Right-hand wall and door post of an 800 mm wide 12 kV panel; 1,000 a year, dry rooms. From panel centre (x), front (y) and floor (z), in mm: outer face x 400, depth 1,415, roof 1,905, but 2,210 over the front 380. It carries floor (z 37), deck (785), contact wall (y 700), busbar partition (z 1,226) and instrument box (z 1,590). Neighbouring panels butt flush. Roof flaps and back cover close on its edges, the cover on eight 12 mm hooks. M6 screws hold the next panel or an end cover. A bushing for three 1,250 A busbars passes at y 845–1,169, z 1,398–1,822, a 40 × 10 mm earth bar, joggled by 10 mm and slid in lengthwise, at y 1,335, z 42. A control conduit passes to the next panel at y 280, z 1,700. Door fasteners with 19 mm cross bars reach the post at x 360, z 110, 358, 606, 880, 1,172, 1,464, 1,700, 2,105. A lock bar slides vertically inside the post. The cable door's 8 mm tongue enters the post at x 360, z 508–536. A 20 mm shaft leaves at x 365, z 750, through a port held by two M6 screws 50 mm apart. Two lifting eyes pull 1.7 kN each on a 35 × 12 mm steel bar, tapped M12 and welded under the roof flange. Our punch takes 1,250 mm width.

At 1,415 mm deep the wall is too wide for the punch, so it is laser cut from 2.5 mm galvanised steel, folded, and left unpainted for dry rooms. Unfolded it measures about 1,545 × 2,210 mm, too wide for stock sheet and laser beds of 1,500 × 3,000 mm, so it needs sheet ordered at least 1,560 mm wide and a laser with a 2,000 mm bed. The front edge folds into a post 65 mm wide with a 25 mm return. Slots of 10 × 21 mm let a fastener's 19 mm bar in upright and hold it once it is turned across. From z 565 to 690 the return is 30 mm deep and turns towards the wall, to guide the lock bar.

Rear and roof flanges are 40 mm wide. Their M6 threads are cut straight into the sheet, so they have 2.5 turns and take light tightening only. The busbars share one 390 × 440 mm opening, because a steel ring round a single phase would heat.

Rivets hold the cross sheets. Beside each 6.2 mm rivet hole, 24 mm away, is a 12.5 mm hole for the next panel's 10.5 mm rivet head, so panels butt flush.

The part in CadQuery (millimetres):

```python
"""Right side."""

import cadquery as cq

FRAME_T = 2.5
WIDTH = 800
DEPTH = 1415
HALF = WIDTH / 2
INNER = HALF - FRAME_T
POST_X, POST_LIP = 335, 30
FLANGE = 40
FLOOR_Z = 37
ROOF_Z = 1905
LV_TOP_Z = 2210
LV_DEPTH = 380
WALL_Y = 700  # contact wall
WALL_BACK = WALL_Y + FRAME_T
BUS_WALL_Y = 1270
STAGGER = 12
RIVETS = {"floor": [(100, 16, "y"), (1300, 16, "y")], "deck": [(100, 758, "y"), (590, 758, "y")],
          "wall": [(679, 900, "z"), (679, 1660, "z")], "bus": [(800, 1206, "y"), (1292, 1780, "z")],
          "box": [(100, 1612, "y"), (357, 2050, "z")]}
COUPLING_SCREWS = [(70, 400), (70, 1900), (1345, 800)]
END_SCREWS_FRONT = [(35, 60), (35, 950), (35, 1820), (35, 2150), (357, 2150), (642, 325), (642, 1050), (642, 1765)]
END_SCREWS_REAR = [(688, 325), (688, 1050), (688, 1765), (1370, 105), (1370, 980), (1370, 1835)]
REAR_X = 378
HOOK = (12, 24, 5.3)
HOOK_DROP = 14
REAR_HOOKS, REAR_SCREW_Z = {"lower": (120, 420, 720, 1020), "upper": (1200, 1410, 1620, 1830)}, 1515
EYE_X, EYE_YS = 376, (490, 1170)
FLAPS = {"breaker": (LV_DEPTH, WALL_BACK), "busbar": (WALL_BACK, BUS_WALL_Y), "cable": (BUS_WALL_Y, DEPTH), "rear": (WALL_BACK, DEPTH)}  # front, rear
FLAP_HINGE = 20
DOORS = {"cable": (12, 715, (110, 358, 606)), "truck": (785, 1570, (880, 1172, 1464)), "instrument": (1603, 2205, (1700, 2105))}
LOCK_X = 360
CATCH_Z = 550
TONGUE = (8, 10, 76)
LOOP_HOLE = (280, 1700)  # from panel to panel
BAR_T = 10
EARTH_W = 40
BUS_WINDOW = (810, 1200, 1390, 1830)
BUSHING_SCREWS = [(792, 1372), (1218, 1848)]
EARTH_BAR_Y = 1335
EARTH_X = 365
EARTH_Z = 750
SHAFT_D = 20
PORT_SCREWS = [(0, -25), (0, 25)]


def fold(plane, length, outer, inner):
    """Folded sheet between its outer and inner faces, the inside radius is one thickness."""
    profile = cq.Sketch().polygon([*outer, *inner, outer[0]])
    for corners, radius in ((outer[1:-1], 2 * FRAME_T), (inner[1:-1], FRAME_T)):
        for x, y in corners:
            profile = profile.reset().vertices(cq.selectors.NearestToPointSelector((x, y, 0))).fillet(radius)
    return plane.placeSketch(profile.reset()).extrude(length)


def holes(plane, d, points):
    return plane.pushPoints(points).circle(d / 2).extrude(FRAME_T)


def windows(plane, size, points):
    return plane.pushPoints(points).rect(*size).extrude(FRAME_T)


def rivet_points(sheets, side):
    """Rivets of those sheets in the right (1) or left (-1) side."""
    return [(y + side * STAGGER * (way == "y"), z + side * STAGGER * (way == "z")) for sheet in sheets for y, z, way in RIVETS[sheet]]


top = ROOF_Z - 2 * FRAME_T
floor_plane = cq.Workplane("XY")
side_plane = cq.Workplane("YZ", origin=(INNER, 0, 0))
roof_plane = cq.Workplane("XY", origin=(0, 0, ROOF_Z - FRAME_T))
rear_plane = cq.Workplane("XZ", origin=(0, DEPTH, 0))
front_plane = cq.Workplane("XZ", origin=(0, FRAME_T, 0))

part = (
    side_plane
    .polyline([(10, 0), (DEPTH - 10, 0), (DEPTH - 10, top), (LV_DEPTH, top), (LV_DEPTH, LV_TOP_Z), (10, LV_TOP_Z)])
    .close()
    .extrude(FRAME_T)
)
post = fold(
    floor_plane, LV_TOP_Z,
    [(POST_X, POST_LIP - 5), (POST_X, 0), (HALF, 0), (HALF, 20)],
    [(INNER, 20), (INNER, FRAME_T), (POST_X + FRAME_T, FRAME_T), (POST_X + FRAME_T, POST_LIP - 5)],
)
rear_flange = fold(
    floor_plane, top,
    [(HALF, DEPTH - 20), (HALF, DEPTH), (HALF - FLANGE, DEPTH)],
    [(HALF - FLANGE, DEPTH - FRAME_T), (INNER, DEPTH - FRAME_T), (INNER, DEPTH - 20)],
)
roof_flange = fold(
    cq.Workplane("XZ", origin=(0, DEPTH - 6, 0)), DEPTH - LV_DEPTH - 12,
    [(HALF, top - 20), (HALF, ROOF_Z), (HALF - FLANGE, ROOF_Z)],
    [(HALF - FLANGE, ROOF_Z - FRAME_T), (INNER, ROOF_Z - FRAME_T), (INNER, top - 20)],
)
part = part.union(post).union(rear_flange).union(roof_flange)

# side sheet
y0, y1, z0, z1 = BUS_WINDOW
part = (
    part
    .cut(holes(side_plane, 6.2, rivet_points(RIVETS, 1)))
    .cut(holes(side_plane, 12.5, rivet_points(RIVETS, -1)))
    .cut(holes(side_plane, 6, END_SCREWS_FRONT + END_SCREWS_REAR))
    .cut(holes(side_plane, 6, COUPLING_SCREWS + BUSHING_SCREWS))
    .cut(windows(side_plane, (y1 - y0, z1 - z0), [((y0 + y1) / 2, (z0 + z1) / 2)]))
    .cut(windows(side_plane, (EARTH_W + 4, 2 * BAR_T + 4), [(EARTH_BAR_Y, FLOOR_Z + BAR_T)]).edges("|X").fillet(2))
    .cut(holes(side_plane, 50, [LOOP_HOLE]))
)

# roof and rear flanges
part = (
    part
    .cut(holes(roof_plane, 13, [(EYE_X, y) for y in EYE_YS]))
    .cut(holes(roof_plane, 6, [(EYE_X, FLAPS[flap][0] + FLAP_HINGE) for flap in ("breaker", "busbar", "cable")]))
    .cut(holes(rear_plane, 6, [(REAR_X, REAR_SCREW_Z)]))
    .cut(windows(rear_plane, (HOOK[0] + 1, HOOK[1]), [(REAR_X, z + HOOK_DROP - 10) for hooks in REAR_HOOKS.values() for z in hooks]))
)

# front post
heights = [z for door in DOORS.values() for z in door[2]]
guide = fold(
    cq.Workplane("XY", origin=(0, 0, 565)), 690 - 565,
    [(POST_X + 13, POST_LIP), (POST_X, POST_LIP), (POST_X, 15)],
    [(POST_X + FRAME_T, 15), (POST_X + FRAME_T, POST_LIP - FRAME_T), (POST_X + 13, POST_LIP - FRAME_T)],
)  # guides the lock bar
part = (
    part
    .union(guide)
    .cut(windows(front_plane, (10, 21), [(LOCK_X, z) for z in heights]).edges("|Y").fillet(2))
    .cut(holes(front_plane, SHAFT_D + 0.3, [(EARTH_X, EARTH_Z)]))
    .cut(holes(front_plane, 6, [(EARTH_X + u, EARTH_Z + v) for u, v in PORT_SCREWS]))
    .cut(windows(front_plane, (2 * TONGUE[0], 32), [(LOCK_X, CATCH_Z - 28)]).edges("|Y").fillet(1))
)

result = part
```
